We need 60 a year of a small landing for the shutter of a wafer stocker's hand port. The shutter drops behind the port's sill, a steel tube with corners rounded to 2 mm, and its soft rubber edge has nothing to stand on there.

Take the sill's top and its back face as datums. The rubber edge is 250 mm long and covers the strip from 3 to 15 mm behind the sill. It must come to rest level with the sill's top. The shutter's guides stand on both sides, 255 mm apart. The plate that receives the wafer lots begins 17 mm behind the sill, with its top 20 mm below the sill's.

An air cylinder presses the shutter down with 60 N, and its own weight adds about 10 N. Operators lift lots in over this place, so nothing may stand above the sill. It is cleanroom air, and the piece gets wiped.

All this needs is a ledge, so it is a piece of flat steel bar, 16 × 6 mm, sawn to 250 mm. It is welded to the back of the sill and powder coated with the frame.

- **Depth, 16 mm:** the rubber ends 15 mm behind the sill, so all of it lands on the bar with 1 mm to spare. On a 12 mm bar its rear 3 mm would hang over.
- **Length, 250 mm:** as long as the rubber edge, with 2.5 mm free to the guide at each end.
- **Height:** the top is flush with the sill, so a lot can't catch on it.
- **Thickness, 6 mm:** the 70 N act in the middle of the rubber, 9 mm from the sill. That gives 70 × 9 / (250 × 6² / 6) = 0.4 MPa at the bar's root, which is next to nothing.

It has no holes or screws that would hold dust. The sill's round corner does leave a groove along the bar's top, 2 mm wide and deep, so the weld fills it over the full 250 mm and is ground flush before coating.

The part in OpenSCAD (millimetres):

```openscad
// Port threshold.

$fn = 96;

port_width = 254;
edge_length = port_width - 4;
threshold_bar = [16, 6];

translate([-edge_length / 2, 0, -threshold_bar[1]])
    cube([edge_length, threshold_bar[0], threshold_bar[1]]);
```
